Under a chiller's foam-covered evaporator, condensate and spills from a shelf drain have to be caught on the steel floor and led into a push-in elbow, which needs a 10 mm hole at 23.5/390.5 (mm right of the centre line/behind the front face) and grips 2.5 mm in all, 1.5 of it the floor. The foam hangs only 6.5 above the floor, from 35 left to 17 right and from 278.5 to 377.5 back; the room on the floor is bounded by a partition 35 left, screw bosses 82 right, a compressor and a pillar ending 245 back and the floor's upturned edge 407.5 back. A 30 × 24 mm foam pad under a light copper coil is glued in at 62/268, the air is at room temperature, and 600 trays are needed a year.

Height is scarce: the foam leaves 6.5 mm, so the tray is 6 mm high. In plan it is 114 × 156 mm, which stays at least 1.5 mm off the partition and the screw bosses and 3 mm off the rear edge. The foam reaches right to the partition, though, so the tray alone would miss a strip 1.5 mm wide there, and drops would run down it to the steel floor. I therefore have a bead of neutral silicone laid along the tray's left side before the partition is slid up to it, thick enough to fill that gap up to the rim. Inside it is 5 mm deep and holds 112 × 154 × 5 mm less the foam pad's 30 × 24 × 5 mm, about 82 ml, should the drain block.

I vacuum-form it from ABS sheet. It can't rust, and it comes out in one piece, where a folded tray would need four sealed corners. At 600 a year a simple forming tool is enough; an injection mould would be hard to pay back.

The walls have 3° of draft to leave the tool. Corners of 8 mm in plan and 2 mm along the bottom keep the sheet from thinning there. It is drawn at 1 mm, which together with the floor makes the 2.5 mm that the elbow grips.

The 10 mm drain hole is drilled after trimming, 14 mm from the rear rim.

The part in CadQuery (millimetres):

```python
"""Drip tray. Under the evaporator, the hoses and the shelf's drain.
At fitting, neutral silicone fills the 1.5 mm between its left side and the partition.

The origin is the middle of its underside, 23.5 right of the chiller's centre line
and 326.5 behind its front face; X points right, Y to the rear and Z up.
"""

import cadquery as cq

SKIN = 1
TRAY = (114, 156, 6)
TRAY_R = 8
TRAY_DRAFT = 3
TRAY_DRAIN = (0, 64)
TRAY_HOLE = 10


def tray_body(inset):
    outline = (
        cq.Sketch()
        .rect(TRAY[0] - 2 * inset, TRAY[1] - 2 * inset)
        .vertices()
        .fillet(TRAY_R - inset)
        .reset()
    )
    return (
        cq.Workplane("XY", origin=(0, 0, TRAY[2]))
        .placeSketch(outline)
        .extrude(inset - TRAY[2], taper=TRAY_DRAFT)
        .faces("<Z")
        .edges()
        .fillet(2 * SKIN - inset)
    )


result = (
    tray_body(0)
    .cut(tray_body(SKIN))
    .copyWorkplane(cq.Workplane("XY", origin=(0, 0, TRAY[2])))
    .pushPoints([TRAY_DRAIN])
    .hole(TRAY_HOLE)
)
```
